Two of these run on the fixed axle of a small caster, one on each side, and turn separately.

Datum: the caster's middle plane, on the axle's centreline, 15 mm above the floor.

- The steel axle is 5 mm thick and ends 12.5 mm out, with a 0.6 mm chamfer. A groove 4 mm in diameter runs from 3.3 to 5.1 mm out.
- The caster's body has a 9 mm boss that ends 3 mm out. Its hood has an inner radius of 16.5 mm.
- The outer face should lie 15 mm out and look closed.
- Load: 24 N, or 48 N when one wheel stands alone. It rolls on tile, in damp rooms.
- It is pushed on by hand or press, without a separate fastener, and stays on.
- 1,600,000 a year.

With no separate fastener allowed, the hub itself must latch. I mould the wheel in PA6, which runs on steel, does not rust and can flex.

The 8 mm hub is slit into four fingers, 6 mm long. A bead inside them springs over the axle by 0.3 mm a finger, a strain of about 3%, and drops into the groove. The hub starts 3.2 mm out, so it clears the boss by 0.2 mm.

The bore is 5.2 mm wide and blind, so the outer face stays closed. Past the slits the bore is a whole ring, and this part lies under the tread, so the load does not rest on the fingers alone.

The tread is 30 mm in diameter and 6.5 mm wide, and clears the hood by 1.5 mm. Tread and web are both 2 mm thick, cored from the inner side, so the wheel cools evenly and stays round. The gate is in the middle of the web, off the tread.

The model, in CadQuery:

```python
"""Wheel. z runs out along the axle from the caster's middle.
The hub is slit into four fingers, whose bead latches in the axle's groove."""

from math import radians, tan
import cadquery as cq

DRAFT, LEAST_DRAFT = 1, 0.5  # degrees: walls; bore
BLEND_R, EDGE_R = 1, 0.5
PLAY, END_PLAY = 0.2, 0.5  # running clearance; room behind a catch
WHEEL_D, TRACK = 30, 30  # TRACK: over both wheels
WHEEL_W, WHEEL_WALL, HUB_D, SLIT_W, SLIT_L, BEAD = 6.5, 2, 8, 1.4, 6, 0.4
AXLE_D = 5
AXLE_BOSS_W = 6
AXLE_GROOVE_W = 1.8
AXLE_GROOVE_AT = 3.3
HUB_Z, TREAD_Z = AXLE_BOSS_W / 2 + PLAY, TRACK / 2 - WHEEL_W


def lean(depth, angle):
    """How far a face with this draft moves over this depth."""
    return depth * tan(radians(angle))


bore, web = (AXLE_D + PLAY) / 2, TRACK / 2 - WHEEL_WALL
catch = AXLE_GROOVE_AT + AXLE_GROOVE_W - END_PLAY

tread = cq.Workplane("XY", origin=(0, 0, TREAD_Z))
wheel = tread.circle(WHEEL_D / 2).extrude(WHEEL_W, taper=DRAFT).faces(">Z").edges().fillet(BLEND_R)
wheel = wheel.cut(tread.circle(WHEEL_D / 2 - WHEEL_WALL).extrude(web - TREAD_Z, taper=DRAFT))

hub = cq.Solid.makeCone(
    HUB_D / 2 - lean(web - HUB_Z, DRAFT), HUB_D / 2, web - HUB_Z, pnt=cq.Vector(0, 0, HUB_Z)
)
wheel = wheel.union(cq.Workplane(obj=hub))
wheel = wheel.edges().filter(lambda e: abs(e.Center().z - web) < PLAY).fillet(BLEND_R)

# blind bore, with its bead
wheel = wheel.cut(
    cq.Workplane("XZ")
    .polyline([
        (0, HUB_Z), (bore + PLAY, HUB_Z), (bore - BEAD, catch - 2 * BEAD), (bore - BEAD, catch - BEAD / 2),
        (bore + lean(web - catch, LEAST_DRAFT), catch), (bore, web), (0, web),
    ])
    .close()
    .revolve(360, (0, 0, 0), (0, 1, 0))
)

slit = cq.Sketch().trapezoid(SLIT_W, SLIT_L, 90 - DRAFT).vertices(">Y").fillet(EDGE_R).reset()
for plane in ("XZ", "YZ"):
    wheel = wheel.cut(
        cq.Workplane(plane, origin=(0, 0, HUB_Z + SLIT_L / 2)).placeSketch(slit).extrude(HUB_D, both=True)
    )

result = wheel
```
